You're designing the visible arm of a slide stainer: it reaches forward over the tanks and holds the hook that carries the slide basket.

Datum: top face and front end of the carrier bar that comes out of the column; y runs forwards, x from the bar's middle to the right as seen from the front.

- The bar is 14 mm wide and 11 mm high. M3 screws come up through it 7 and 32 mm behind its front end, and stand 4 mm out of its top.
- The column's face is 46 mm behind the datum.
- The hook's flange is 108 mm long in y, centred at y = 92, and seats at z = −7. M4 screws come up through it at x = 4, y = 55 and 129, and stand 8 mm out of it.
- A clear hood stands at y = 175, and 47 mm above the bar with the lift at the top.

Normal load is 10 N. If the basket lands on a forgotten lid, the hook pushes up with 147 N. Gloved hands work around it, in xylene and alcohol vapour. 200 a year.

The arm is seen and touched, so it is one smooth bar with every screw hidden underneath: 6061 flat bar, 36 × 18 mm and 199 mm long, milled and powder-coated. The upper edges and corners are rounded to about 3 mm for the gloves.

The hook's seat is 7 mm below the bar's top. A groove 7 mm deep and 14.1 mm wide, open at the rear, lets the arm down over the bar and stops it from turning. It must be masked, and the threads plugged, before coating: 0.06 to 0.08 mm of powder coat on each wall would narrow it to 13.98 mm or less, and the 14 mm bar wouldn't go in. The groove runs 4 mm past the bar's end, so its rounded corners don't touch. The arm ends 2 mm short of the column and reaches 9 mm beyond the hook.

A stall tips the arm about its rear end with 147 × 136 mm = 20 N m. The front M3 screw then carries about 490 N. Some 4 mm of engaged thread hold that, and the threads are cut 7 mm deep. Bending in the grooved section is near 11 MPa, so strength doesn't set the size. All threads are blind and leave the top closed.

CAD program (OpenSCAD, mm):

```openscad
// Arm. Here y runs back and z up; the brief's datum lies at x = 0, y = 240, z = 472.

$fn = 96;
eps = 0.01;

SIDES = [-1, 1];
PITCH = [[3, 0.5], [4, 0.7], [5, 0.8], [6, 1]];  // ISO coarse threads
BLIND = [[3, 7], [4, 10], [5, 11], [6, 15]];
TANK_Y = 148;
ARM_W = 36;
ARM_Y = [85, 284];
ARM_Z = [465, 483];
ARM_R = 3;
TONGUE_W = 14;
TONGUE_Y = [240, 281, 291];
TONGUE_HEAD = [461, 472];
HOOK_BOLTS = [4, 74];

ARM_SCREWS = [for (y = [TONGUE_Y[0] + 7, TONGUE_Y[1] - 9]) [0, y, TONGUE_HEAD[1]]];
HOOK_SCREWS = [for (s = SIDES) [HOOK_BOLTS[0], TANK_Y + s * HOOK_BOLTS[1] / 2, ARM_Z[0]]];

ARM_POCKET = [TONGUE_W + 0.1, 2 * (ARM_Y[1] - TONGUE_Y[0] + 4), 3.5];  // width, length, corner radius
POCKET_DEEP = TONGUE_HEAD[1] - ARM_Z[0];

// Holes that run up from each spot.
module bore(spots, d, deep) {
    for (p = spots)
        translate(p - [0, 0, eps])
            cylinder(d = d, h = deep + eps);
}

// Threads to their blind depth, in holes drilled three pitches further.
module blind_thread(spots, m) {
    deep = lookup(m, BLIND);
    pitch = lookup(m, PITCH);
    bore(spots, m, deep);
    bore(spots, m - pitch, deep + 3 * pitch);
}

module rounded(w, h, r) {
    offset(r = r)
        square([w - 2 * r, h - 2 * r], center = true);
}

// An upright post of radius r, its top edge rounded by top_r.
module corner_post(r, h, top_r) {
    steps = $fn / 4;
    rotate_extrude()
        polygon(concat(
            [[0, 0], [r, 0]],
            [for (i = [0 : steps])
                let (a = 90 * i / steps)
                [r - top_r + top_r * cos(a), h - top_r + top_r * sin(a)]],
            [[0, h]]
        ));
}

module body() {
    r = ARM_R + 0.5;
    hull()
        for (x = [-ARM_W / 2 + r, ARM_W / 2 - r], y = [ARM_Y[0] + r, ARM_Y[1] - r])
            translate([x, y, ARM_Z[0]])
                corner_post(r, ARM_Z[1] - ARM_Z[0], ARM_R);
}

difference() {
    body();

    // Tongue pocket, open below and at the back
    translate([0, ARM_Y[1], ARM_Z[0] - eps])
        linear_extrude(POCKET_DEEP + eps)
            rounded(ARM_POCKET[0], ARM_POCKET[1], ARM_POCKET[2]);

    blind_thread(ARM_SCREWS, 3);
    blind_thread(HOOK_SCREWS, 4);
}
```
